Forty magnets of a wheel motor, each 45 mm long, 11.3 mm wide and 3 mm thick with glue, need a part that holds them in a circle and closes their magnetic path, with about 1 T in the air gap. Their inner faces lie on a 141 mm circle, centred on the tyre's middle plane. The part is held in the 154 mm bore of an aluminium hub, against a shoulder of 152 mm bore that stands 23.5 mm from that plane, and must pass on 51 N m even when the hub is warm. It turns at up to 180 rpm in a sealed housing, and 3,000 are needed a year.

Half of each pole's flux runs sideways through this ring: 5.5 mm x 1 T over a 3.5 mm wall is 1.6 T, which mild steel carries. The wall is all the room between magnets and hub. The ring is turned from tube, which saves most of the chips.

Outside it is 154.09 mm, a press fit. Aluminium grows faster than steel, and a rise of about 60 K would use up those 0.09 mm, so the outside is knurled after turning to keep hold of the hub.

At 47 mm long it meets the hub's shoulder and covers the magnets with 1 mm to spare at each end. At the shoulder end that last millimetre steps inward by 1.2 mm as a ledge. Every magnet is pushed down onto it, so all forty line up without measuring. The other end has a chamfer to lead them in.

The part in FreeCAD (millimetres):

```python
"""Rotor ring."""

import FreeCAD as App
import Part
from FreeCAD import Vector

LEAD_IN = 0.5
RING_BORE = 154
MAGNET_T = 3
AIR_GAP = 0.5
RING_L = 47
RING_LEDGE = 1.2
RING_PRESS = 0.09
STATOR_R = 70
LAMINATIONS = 90
LAMINATION_T = 0.5
STACK_Z = LAMINATIONS * LAMINATION_T / 2
RING_R = STATOR_R + AIR_GAP + MAGNET_T
OUTER_R = (RING_BORE + RING_PRESS) / 2


def section(corners):
    """An outline of (radius, height) corners, to revolve about z."""
    points = [Vector(r, 0, z) for r, z in corners]
    return Part.Face(Part.makePolygon(points + points[:1]))


MAGNET_SEAT = [(RING_R + LEAD_IN, RING_L / 2), (RING_R, RING_L / 2 - LEAD_IN), (RING_R, -STACK_Z),
               (RING_R - RING_LEDGE, -STACK_Z), (RING_R - RING_LEDGE, -RING_L / 2)]

OUTSIDE = [(OUTER_R - LEAD_IN, -RING_L / 2), (OUTER_R, -RING_L / 2 + LEAD_IN),
           (OUTER_R, RING_L / 2 - LEAD_IN), (OUTER_R - LEAD_IN, RING_L / 2)]

ring = section(MAGNET_SEAT + OUTSIDE).revolve(Vector(0, 0, 0), Vector(0, 0, 1), 360)

result = ring
Part.show(result)
```
